The shaft takes torque from a gear to the toothed wheel that drags steel strap through a hand tensioner. Lengths are from the outer face of the near bearing boss, toward the far side.

- Bushes: 16 mm bore at 0 to 15 mm; 20 mm bore at 84.5 to 96 mm.
- Toothed wheel at 15.4 to 44.6 mm and gear hub at 61 to 84 mm; both bores are 20.1 mm with flats 16.6 mm apart.
- A 2 mm thrust washer of 12.2 mm bore lies outside the near boss.
- 80 N m between gear and wheel; 10.9 kN across the shaft at 28.6 mm.
- Held endways by retaining rings. With the near one off, it draws out to the far side by hand.
- Exposed to rain. Yearly number: 3,000.

Drawing out to the far side settles the shape: the diameter may only fall toward the near end. It goes from 20 to 16 to 12 mm, each 0.04 mm under size for running play. A cone between 16 and 20 lifts wheel and gear onto the body as the shaft is pushed in.

Bending is worst under the wheel: 8.1 kN at the near bush x 21.1 mm = 171 N m. On the flatted section of 690 mm³ that gives about 250 MPa, which suits 42CrMo4 hardened to 45 HRC.

Two flats 16.5 mm apart drive both wheel and gear. They end at 84.8 mm, so the far journal stays round. The 16 mm journal is smaller than the flats, so one milling pass clears it.

The shaft is turned from bar, milled, hardened and zinc plated against rain. At 45 HRC, hydrogen from the plating can crack it under load, so within four hours of plating it goes into an oven at about 200 °C overnight. It is then ground between centres, so the journals run as bare steel. For that, each end has a 60° centre hole, 4.25 mm wide at the mouth, with a 2 mm pilot that runs 2.5 mm past the cone. In a plain 90° cone, 1.5 mm deep with no pilot, a 60° centre would touch only at its point. Grooves for 12 and 20 mm DIN 471 rings hold it.

The part in OpenSCAD (millimetres):

```openscad
// Wheel shaft, along z toward the far side. The near boss's outer face, from which the brief measures, is at z = -48.

$fn = 96;
eps = 0.01;

END_PLAY = 0.4;
CHAMFER = 0.5;
STUB_D = 12;
SHAFT_END = 3;
// centre holes for grinding: mouth, pilot, pilot's length past the cone
CENTRE_D = 4.25;
PILOT_D = 2;
PILOT_L = 2.5;
CENTRE_CONE = (CENTRE_D - PILOT_D) / 2 * sqrt(3);  // depth of a 60° cone
CENTRE_DEPTH = CENTRE_CONE + PILOT_L;
WASHER_T = 2;
SHAFT_D = 20;
JOURNAL_D = 16;
JOURNAL_PLAY = 0.04;
FLATS = 16.5;
BUSH_L = 15;
FLANGE_T = 1.5;
// DIN 471 12 and 20: groove, thickness
NEAR_RING = [11.5, 1];
FAR_RING = [19, 1.2];
FAR_WALL = [36.4, 41];
NEAR_BOSS = -48;
FAR_BOSS = 46.5;
SHAFT_STEPS = [
    NEAR_BOSS - WASHER_T - SHAFT_END,
    NEAR_BOSS + END_PLAY,
    NEAR_BOSS + BUSH_L + END_PLAY,
    FAR_BOSS + FLANGE_T + SHAFT_END + CHAMFER
];
RINGS = [NEAR_BOSS - WASHER_T - 0.2, FAR_BOSS + FLANGE_T + 0.2];
GROOVE_PLAY = 0.1;
FLATS_END = FAR_WALL[0] + END_PLAY;

near = SHAFT_STEPS[0];
far = SHAFT_STEPS[3];

// Diameter and place of each corner: the stub for the ring, the near journal,
// the cone that lifts gear and feedwheel onto the body.
function shaft_profile() =
    let (
        stub = STUB_D - JOURNAL_PLAY,
        journal = JOURNAL_D - JOURNAL_PLAY,
        body = SHAFT_D - JOURNAL_PLAY,
        step = SHAFT_STEPS[1],
        cone = SHAFT_STEPS[2]
    )
    [
        [stub - 2 * CHAMFER, near],
        [stub, near + CHAMFER],
        [stub, step],
        [journal - 4 * CHAMFER, step],
        [journal, step + 2 * CHAMFER],
        [journal, cone],
        [body, cone + (body - journal) / 2],
        [body, far - CHAMFER],
        [body - 2 * CHAMFER, far]
    ];

// Diameter, start and width.
function shaft_grooves() = [
    [NEAR_RING[0], RINGS[0] - NEAR_RING[1] - GROOVE_PLAY, NEAR_RING[1] + GROOVE_PLAY],
    [FAR_RING[0], RINGS[1], FAR_RING[1] + GROOVE_PLAY]
];

module shaft() {
    rotate_extrude()
        polygon([
            [0, near + CENTRE_DEPTH],
            [PILOT_D / 2, near + CENTRE_DEPTH],
            [PILOT_D / 2, near + CENTRE_CONE],
            [CENTRE_D / 2, near],
            for (p = shaft_profile()) [p[0] / 2, p[1]],
            [CENTRE_D / 2, far],
            [PILOT_D / 2, far - CENTRE_CONE],
            [PILOT_D / 2, far - CENTRE_DEPTH],
            [0, far - CENTRE_DEPTH]
        ]);
}

module groove(d, start, width) {
    translate([0, 0, start])
        difference() {
            cylinder(r = SHAFT_D, h = width);
            translate([0, 0, -eps])
                cylinder(d = d, h = width + 2 * eps);
        }
}

// the flats drive gear and feedwheel
module flats() {
    for (side = [1, -1])
        translate([0, side * (FLATS + SHAFT_D) / 2, near])
            linear_extrude(FLATS_END - near)
                square(SHAFT_D, center = true);
}

difference() {
    shaft();
    for (g = shaft_grooves())
        groove(g[0], g[1], g[2]);
    flats();
}
```
